Sixteen film-wrapped battery cells, 35 kg in all, stand on the painted steel floor of their case. Something must insulate their cans from the floor should the wrapping or the paint be scratched.

- The clear floor is 352.3 mm wide between two steel rails and 399.4 mm long between two pressure plates.
- The pack reaches 58.4 V.
- The floor is also a cooling surface. Even if all of the worst 140 W left through it, this part should cost no more than 5 K.
- Cells are lowered and slid back on it during assembly, so it mustn't creep along.
- It must not feed a flame.
- We build 3,000 cases a year.

Insulation wants thickness and cooling wants little of it. Polycarbonate conducts about 0.2 W/mK. At 0.5 mm over 0.14 m², 140 W costs 2.5 K; a 2 mm sheet would cost 10 K. Half a millimetre is ample for 58.4 V and tough enough to have cells slid over it. The grade is flame-retardant, V0.

The sheet is a plain rectangle, 351.3 × 397.4 mm. That leaves 0.5 mm at each rail and 1 mm at each plate, so it drops in flat without riding up an edge. Corners have a 2 mm radius. It has no holes, because any hole would be a path to the floor.

It is cut with a steel-rule die from self-adhesive sheet, and the adhesive holds it while the cells slide.

The part in FreeCAD (millimetres):

```python
"""Floor liner."""

import FreeCAD as App
import Part
from FreeCAD import Vector

FILM = 0.5
CELL_W = 173.9
CELL_T = 47.8
CELLS = 8
LINER, SIDE_PLAY = 1, 0.75
FOAM_FITTED = 2
PITCH = CELL_T + FOAM_FITTED
STACK = CELLS * PITCH + 2 * FILM
CRADLE_X = CELL_W + 1.5 * LINER + SIDE_PLAY
length = 2 * CRADLE_X - 1
width = STACK - 2
thickness = FILM

sheet = Part.makeBox(length, width, thickness, Vector(-length / 2, -width / 2, 0))
corners = [e for e in sheet.Edges if abs(e.Length - thickness) < 1e-6]
sheet = sheet.makeFillet(2, corners)

result = sheet
Part.show(result)
```
